- Four push keys for a speaker's front panel, each working its own switch and returning by itself.
- Datum: centre of the first key, on the back face of the panel wall; mm.
- Keys at 9.8 pitch. Each shows in a fascia opening 7 wide and 3.7 high, centred 0.1 above the key; the fascia's face is 3.9 ahead. All four pass the panel wall through one window, 36.8 wide and 4 high, centred on the row.
- Two pegs, Ø1.5, on the wall's back: 7 outside the first and last keys, 9.1 below their centres.
- Switch buttons: faces 1.65 behind the datum, 0.6 to 1.7 above key centre. They need 1.6 N, travel 0.3 and then stop hard.
- Nothing may rest on a switch when no key is pressed.
- Indoor use, pressed many times a day.
- Yearly need: 60,000 sets of four.

One ABS moulding does the work of four keys and four springs. A bar 1.35 mm thick lies flat on the panel's back, with an eye over each peg, and leaves 0.3 mm to the switches at rest. It is glued to the wall along its whole length, since every press pries at it.

From the bar rises one arm per key, 2 mm wide, 1 mm thick and 7.9 mm long up to its cap. A full press moves the cap's top by 0.3 mm of gap and 0.3 mm of travel, while the arm's end moves about 0.37 mm. The strain is 1.5 x 1 x 0.37 / 7.9² = 0.9%, which ABS stands again and again. The arm adds roughly 0.6 N to the switch's force.

Caps are 6.4 x 3 mm, so they clear their openings. They stand 1 mm proud and so never sink below the fascia at 0.6 mm of stroke. The flat back is the parting face, and the gate is on the free end of one eye.

CAD program (FreeCAD, mm):

```python
"""Key strip, drawn in its place in the speaker: the brief's datum is at x = -17, y = 2.9, z = 386; y points to the back and z up."""

import math

import FreeCAD as App
import Part
from FreeCAD import Vector

WALL = 2.4
PIN_DRAFT = 0.6
FASCIA_T = 1.5
FASCIA_Y = -1
FASCIA_BACK = FASCIA_Y + FASCIA_T
PANEL_BACK = FASCIA_BACK + WALL
KEY_XS, KEY_Z, KEY_W, KEY_H, KEY_PROUD = [-17 + 9.8 * k for k in range(4)], 386, 6.4, 3, 1
KEY_BAR_Z, KEY_BAR_H, ARM_W, ARM_T, PEG_D, PEG_EYE = 375.7, 1.8, 2, 1, 1.5, 4.2
TACT_Y = 7.3
TACT_REACH = 2.75
KEY_GAP = 0.3
KEY_BACK = TACT_Y - TACT_REACH - KEY_GAP
KEY_BAR_T = KEY_BACK - PANEL_BACK
PEGS = [(x, KEY_BAR_Z + (PEG_EYE - KEY_BAR_H) / 2) for x in (KEY_XS[0] - 7, KEY_XS[-1] + 7)]


# bar, with an eye at each end that stands on the bar's lower edge
(x0, eye_z), (x1, _) = PEGS
eye_r = PEG_EYE / 2
bar_bottom = KEY_BAR_Z - KEY_BAR_H / 2
bar_top = KEY_BAR_Z + KEY_BAR_H / 2
eye_dx = math.sqrt(eye_r**2 - (bar_top - eye_z) ** 2)
bottom_left = Vector(x0, KEY_BACK, bar_bottom)
bottom_right = Vector(x1, KEY_BACK, bar_bottom)
top_right = Vector(x1 - eye_dx, KEY_BACK, bar_top)
top_left = Vector(x0 + eye_dx, KEY_BACK, bar_top)
bar_outline = Part.Wire([
    Part.makeLine(bottom_left, bottom_right),
    Part.Arc(bottom_right, Vector(x1, KEY_BACK, eye_z + eye_r), top_right).toShape(),
    Part.makeLine(top_right, top_left),
    Part.Arc(top_left, Vector(x0, KEY_BACK, eye_z + eye_r), bottom_left).toShape(),
])
bar = Part.Face(bar_outline).extrude(Vector(0, -KEY_BAR_T, 0))
for x, z in PEGS:
    bar = bar.cut(
        Part.makeCylinder(PEG_D / 2 + 0.1, KEY_BAR_T + 2, Vector(x, PANEL_BACK - 1, z), Vector(0, 1, 0))
    )

# spring arms
arms = [
    Part.makeBox(ARM_W, ARM_T, KEY_Z - KEY_BAR_Z, Vector(x - ARM_W / 2, KEY_BACK - ARM_T, KEY_BAR_Z))
    for x in KEY_XS
]

# keys
KEY_CORNER_R = 0.6
KEY_FRONT = FASCIA_Y - KEY_PROUD


def key_outline(x, y, inset):
    """The rounded outline of a key at that depth, drawn in by the inset."""
    r = KEY_CORNER_R - inset
    dx = KEY_W / 2 - KEY_CORNER_R
    dz = KEY_H / 2 - KEY_CORNER_R
    arcs = []
    for k, (sx, sz) in enumerate([(1, 1), (-1, 1), (-1, -1), (1, -1)]):
        centre = Vector(x + sx * dx, y, KEY_Z + sz * dz)
        angles = [math.radians(90 * k + a) for a in (0, 45, 90)]
        arcs.append(Part.Arc(*[centre + Vector(r * math.cos(a), 0, r * math.sin(a)) for a in angles]))
    edges = []
    for arc, following in zip(arcs, arcs[1:] + arcs[:1]):
        edges.append(arc.toShape())
        edges.append(Part.makeLine(arc.EndPoint, following.StartPoint))
    return Part.Wire(edges)


key_inset = (KEY_BACK - KEY_FRONT) * math.tan(math.radians(PIN_DRAFT))
caps = [
    Part.makeLoft([key_outline(x, KEY_BACK, 0), key_outline(x, KEY_FRONT, key_inset)], True, True)
    for x in KEY_XS
]

keys = bar.multiFuse(arms + caps).removeSplitter()
front_edges = [e for e in keys.Edges if all(abs(v.Y - KEY_FRONT) < 1e-4 for v in e.Vertexes)]
keys = keys.makeFillet(0.3, front_edges)

result = keys
Part.show(result)
```
